A cabinet's filter fan draws 20 m³/h through this cover, which must throw off splashes, press on the filter mat and swing clear when the mat is changed. From the fan's axis and the cabinet wall, it turns 95° on 4.5 mm pins lying 54.25 mm down, 5.7 mm out and 52.5 to 56.1 mm to each side, with inner stubs at 47.6 to 48.7 mm to hold it by; the mat, in a tray 81 mm square, is to be held at 5.5 mm out. The pins stand on knees, 48.7 to 52.5 mm to each side, on the filter box's flange, which is 105 mm wide and reaches 4.8 mm out. Each knee has a cam of 5.6 mm radius about the pins' axis, cut flat 5.2 mm above it, on which a tab of the cover rubs to brake its fall, and a stop for the 95°, 56.5 to 58 mm down and 3.1 mm out. Near the top, a fixed keeper 10.6 mm wide comes through at 41.3 to 43.3 mm up, and a latch slides down 2 mm on a face 8.9 mm out, the outer faces of its 1.4 mm thick barbed legs 9.4 mm from the middle and 41 to 49 mm up, against a 6 mm spring of up to 10 N; plastics are V-0, and the yearly need is 100,000.

Air must pass and splashes must not, so one side of each upright slot leans across 55% of its width, and the air turns sideways behind it. The other 45%, 2.1 to 3.5 mm wide, is open straight to the mat, so the cover alone does not keep splashes out: a head-on one wets the mat, and the tray, whose floor falls outward, has to drain it. The slots are open at the foot and drain there. The part is injection moulded in PC-ABS V0 with 1.6 mm skirts and other walls of about 1.3 to 2.5 mm. Cavity and core shut on each other in the air windows, and vanes and borders are cored from behind to keep the walls even. The middle vane's foot, the other vanes' front edges beyond the windows' ends and the corners over the bearings stay solid, 3 to 4 mm thick, and may show sink marks.

The hollows of the six long vanes end at 55.6 mm up, which leaves a wall of about 2.5 mm. If they ran out through the top edge, in front of the closed floor, they would let in water from above, and neither cavity nor core could form them.

The lower edge is rounded to 4 mm about the hinge axis, so it clears the wall by 1.7 mm up to about 90° and by 0.9 mm at 95°. The 4.7 mm bearings are open only to the back: the cover pushes straight on, and its leverage when open bears on their closed undersides. Sprung hooks grip behind the inner stubs, with catching faces sloped about 27° so that a firm pull frees the cover for washing. Their 1 mm barbs are undercuts, so the tool needs a slide from below, where the border is open.

The latch's slots run from 39 to 49 mm up. Their ends stop its 2 mm travel.

CAD program (CadQuery, mm):

```python
"""Grille."""

import cadquery as cq
from math import radians, tan

DRAFT, RIB_DRAFT, PLAY, EDGE_R = 1, 0.5, 0.2, 0.3
SLOPE = tan(radians(DRAFT))
HALF, WALL = 116.5 / 2, 1.6
SKIRT_Z, SHOULDER_Z, FRONT_Z = 1.7, 9.7, 17.7
BACK_Z, FLOOR_Z = 5.5, 7.7  # rear edge of the vanes and floor of the slots
VANE_X, BORDER_X = (0, 7.75, 16.2, 25.6, 35.7), 45
VANE_W, BLADE_T, NOSE_Z = 3, 1.4, FRONT_Z - 2
LEAN, CORED = 0.55, 0.7  # share of its slot that a vane leans over, and of its blade that is cored
WINDOW_Y0, WINDOW_Y1, SHORT_Y = 18 - HALF, 93 - HALF, 89.5 - HALF
SEAT_Z, BAR_H = 8.9, 2
SEAT_W, BORDER_T, RIDGE_Z = 26, 2.4, 14.7
HEEL_R = 4
HINGE_Y, HINGE_Z = HEEL_R - HALF, SKIRT_Z + HEEL_R
PIVOT_D = 4.5
PIVOT_L = 3.6
STUB_L = 1.1
BEARING_D = 4.7
KNEE_X = 48.7
HOOK_T, HOOK_UP, HOOK_DOWN, STOP_T = 1.2, 2, 3, 1.6  # the cabinet's wall backs the stop up from about 100 degrees
CAM_R = 5.6
CAM_LIFT = 0.4
BRAKE_T = 1.4
BRAKE_W = 4
HOOK_RAMP = 0.5  # the barb's catching face falls to its crest, so that a pull frees the grille
HOOK_X, HOOK_Z = KNEE_X - STUB_L - PLAY, HINGE_Z - BEARING_D / 2
BRAKE_X, BRAKE_Y = HOOK_X - HOOK_T, HINGE_Y + CAM_R - CAM_LIFT
LATCH_W = 18.5
LATCH_Y1 = 58
LATCH_T = 1.4
TRAVEL = 2
LEG_Y0 = 41
LEG_Y1 = 49
BARB = 0.8
KEEPER_W = 10.6
KEEPER_Y = 41.3
KEEPER_T = 2
SPRING_D = 6
SPRING_L = 10.4
LATCH_Z = SEAT_Z + PLAY
LEG_X = LATCH_W / 2 + SLOPE * (FRONT_Z - LATCH_Z)
SPRING_Y, SPRING_Z = LATCH_Y1 - LATCH_T - SPRING_L, (SEAT_Z + FRONT_Z - LATCH_T) / 2
CHEEK_T, CHEEK_H = 1.2, 2.5  # beside the spring's lower end
CHEEK_X = (SPRING_D + CHEEK_T) / 2 + PLAY
FLANGE = 105 / 2
FLANGE_Z1 = 4.8
SLOTS = [(a, b, b - LEAN * (b - a)) for a, b in zip(
    [x + VANE_W / 2 for x in VANE_X], [x - VANE_W / 2 for x in VANE_X[1:]] + [BORDER_X])]


def pad(width, y0, y1, z0, z1, x=0, draft=DRAFT):
    """A drafted block or pocket."""
    plane = cq.Plane((x, (y0 + y1) / 2, z0), (1, 0, 0), (0, 0, 1 if z1 > z0 else -1))
    return cq.Workplane(plane).rect(width, y1 - y0).extrude(abs(z1 - z0), taper=draft)


def across(points, x0, x1):
    """A section (y, z), extruded from x0 to x1."""
    return cq.Workplane("YZ", origin=(x0, 0, 0)).polyline(points).close().extrude(x1 - x0)


def upright(points, y0, y1):
    """A section (x, z), extruded from y0 up to y1."""
    return cq.Workplane("XZ", origin=(0, y1, 0)).polyline(points).close().extrude(y1 - y0)


def hinge_point(up, out):
    """A point (y, z) given from the hinge's axis."""
    return HINGE_Y + up, HINGE_Z + out


def grille_body():
    """The grille's right half as seen from outside, before it is cored."""
    shoulder = (HALF - SLOPE * (SHOULDER_Z - SKIRT_Z), SHOULDER_Z)
    front = HALF - SLOPE * (FRONT_Z - SKIRT_Z)
    comb = [(0, 0), (HALF + SLOPE * SKIRT_Z, 0), shoulder]
    for a, b, foot in reversed(SLOTS):
        comb += [(b, FRONT_Z), (b - SLOPE * (FRONT_Z - NOSE_Z), NOSE_Z), (foot, FLOOR_Z),
                 (a + SLOPE * (FRONT_Z - FLOOR_Z), FLOOR_Z), (a, FRONT_Z)]
    comb.append((0, FRONT_Z))
    side = across([(-HALF, SKIRT_Z), (HALF, SKIRT_Z), (front, FRONT_Z), (-front, FRONT_Z)], 0, HALF + 1)
    side = side.edges("|X").edges("<Y").fillet(HEEL_R)
    body = (
        upright(comb, -HALF - 1, HALF + 1)
        .edges("|Y")
        .filter(lambda e: e.Center().x > 1 and round(e.Center().z, 1) in (SHOULDER_Z, FRONT_Z))
        .fillet(EDGE_R)
        .intersect(side)
    )
    # The middle vanes end under the latch, whose seat stands on a cross bar.
    bar_y = WINDOW_Y1 - SLOPE * (FLOOR_Z - BACK_Z)
    right = cq.Workplane("YZ").rect(4 * HALF, 4 * HALF).extrude(2 * HALF)
    return (
        body.cut(pad(LATCH_W + 2, SHORT_Y, HALF + 1, FRONT_Z, FLOOR_Z))
        .union(pad(SEAT_W, bar_y, HALF - SLOPE * (FLOOR_Z - SKIRT_Z), FLOOR_Z, SEAT_Z))
        .union(pad(2 * BORDER_X, bar_y, bar_y + BAR_H, FLOOR_Z, SEAT_Z))
        .intersect(right)
    )


def grille_room():
    """What is cored out of the right half from behind."""
    inner, bearing_x = HALF - WALL, FLANGE + PLAY
    core_z = BACK_Z + CORED * (NOSE_Z - BACK_Z)
    border = upright([(0, 0), (HALF, 0), (HALF, SHOULDER_Z - BORDER_T), (BORDER_X + 1, RIDGE_Z),
                      (SLOTS[-1][2] + WALL, BACK_Z), (0, BACK_Z)], -HALF, HALF)
    # Hollow border and room for the flange
    room = border.intersect(pad(2 * inner, -inner, inner, SKIRT_Z, FRONT_Z))
    # Hollow vanes, shut at the bottom and, against water from above, at the top
    shut = across([(SLOPE * (BACK_Z - SKIRT_Z) - inner, BACK_Z), (inner - 1, BACK_Z),
                   (inner - 1 - SLOPE * (FRONT_Z - BACK_Z), FRONT_Z), (SLOPE * (FRONT_Z - SKIRT_Z) - inner, FRONT_Z)], 0, HALF)
    for i, (_, b, foot) in enumerate(SLOTS[:-1]):
        cheek = b + VANE_W - BLADE_T
        hollow = [(foot + BLADE_T, BACK_Z), (cheek + SLOPE * (FRONT_Z - BACK_Z), BACK_Z),
                  (cheek + SLOPE * (FRONT_Z - core_z), core_z), (foot + BLADE_T + CORED * (b - foot), core_z)]
        room = room.union(upright(hollow, -HALF, HALF if i else 0).intersect(shut))
    # No skirt at the bottom, and the border is open round the knee; the corner stays solid for the bearing.
    room = (
        room.union(pad(2 * bearing_x + 1, -HALF - 1, 0, 0, BACK_Z))
        .union(border.intersect(pad(2 * (bearing_x - KNEE_X) + 1, -HALF - 1, 0, 0, FRONT_Z, x=KNEE_X)))
        .cut(pad(2 * (HALF - bearing_x), -HALF - 2, HINGE_Y + PIVOT_D, FRONT_Z, 0, x=HALF, draft=RIB_DRAFT))
    )
    # Air windows: the outer cheek of each vane and the floor of its slot are left out.
    blades = [(BLADE_T / 2 + 0.1, BLADE_T / 2 - 0.1)] + [(b + BLADE_T, foot + BLADE_T) for _, b, foot in SLOTS]
    for i, ((_, _, foot), (nose, tail)) in enumerate(zip(SLOTS, blades)):
        window = upright([(tail, BACK_Z), (foot, BACK_Z), (foot, NOSE_Z), (nose, NOSE_Z)], -HALF, HALF)
        room = room.union(window.intersect(
            pad(2 * HALF, WINDOW_Y0, WINDOW_Y1 if i else SHORT_Y - WALL, BACK_Z, FRONT_Z)))
    return room.union(pad(SEAT_W - 2 * WALL, WINDOW_Y1 + WALL, inner - 1, BACK_Z, SEAT_Z - WALL))


def hinge_fittings():
    """In the hollow border: the hook behind the pivot's stub, the tab that rubs on the knee's cam, and the stop."""
    tip_z, crest, r = SKIRT_Z, HOOK_X + PLAY + BARB, BEARING_D / 2
    stop = [(-r, r + PLAY), (STOP_T - r, r + PLAY), (STOP_T - r, FRONT_Z), (-HEEL_R - 1, FRONT_Z),
            (-HEEL_R - 1, HEEL_R + 2), (-r, HEEL_R + PLAY)]
    hook = upright([(BRAKE_X, FRONT_Z), (BRAKE_X + PLAY, tip_z), (HOOK_X - PLAY, tip_z), (crest, HOOK_Z - HOOK_RAMP),
                    (HOOK_X, HOOK_Z), (HOOK_X, FRONT_Z)], HINGE_Y - HOOK_DOWN, HINGE_Y + HOOK_UP)
    brake_z = FLANGE_Z1 + 2 * PLAY
    spread = 2 * tan(radians(RIB_DRAFT)) * (FRONT_Z - brake_z)
    brake = (
        cq.Workplane("XY", origin=(BRAKE_X + BRAKE_W / 2, BRAKE_Y + BRAKE_T / 2, brake_z))
        .rect(BRAKE_W, BRAKE_T)
        .workplane(offset=FRONT_Z - brake_z)
        .rect(BRAKE_W + spread, BRAKE_T + spread)
        .loft()
    )
    return hook.union(brake).union(across([hinge_point(*p) for p in stop], KNEE_X, HALF))


grille = grille_body().cut(grille_room().cut(hinge_fittings()))

# Bearing, open only to the back: the open grille's leverage bears on its closed underside.
bearing_r = BEARING_D / 2
mouth_r = bearing_r + SLOPE * HINGE_Z
bearing = (
    cq.Workplane("YZ", origin=(FLANGE, HINGE_Y, HINGE_Z))
    .circle(bearing_r)
    .extrude(PIVOT_L + PLAY)
    .union(across([(HINGE_Y - mouth_r, 0), (HINGE_Y + mouth_r, 0), (HINGE_Y + bearing_r, HINGE_Z),
                   (HINGE_Y - bearing_r, HINGE_Z)], FLANGE, FLANGE + PIVOT_L + PLAY))
)
grille = grille.cut(bearing)

# Slot for the latch's leg: its ends are the stops.
grille = grille.cut(pad(LATCH_T + BARB + 2 * PLAY, LEG_Y0 - TRAVEL, LEG_Y1, SEAT_Z, BACK_Z,
                        x=LEG_X - (LATCH_T + BARB) / 2, draft=0))
grille = grille.union(grille.mirror("YZ"))

# Opening for the keeper, and the spring's lower seat
seat_z = SPRING_Z + SPRING_D / 2
grille = (
    grille.cut(pad(KEEPER_W + 1, KEEPER_Y - 0.5, KEEPER_Y + KEEPER_T + 1.1, SEAT_Z, BACK_Z))
    .union(pad(2 * CHEEK_X + CHEEK_T, SPRING_Y - WALL, SPRING_Y + CHEEK_H, SEAT_Z, seat_z, draft=RIB_DRAFT))
    .cut(pad(2 * CHEEK_X - CHEEK_T, SPRING_Y - 0.05, HALF, seat_z, SEAT_Z, draft=RIB_DRAFT))
)

result = grille
```
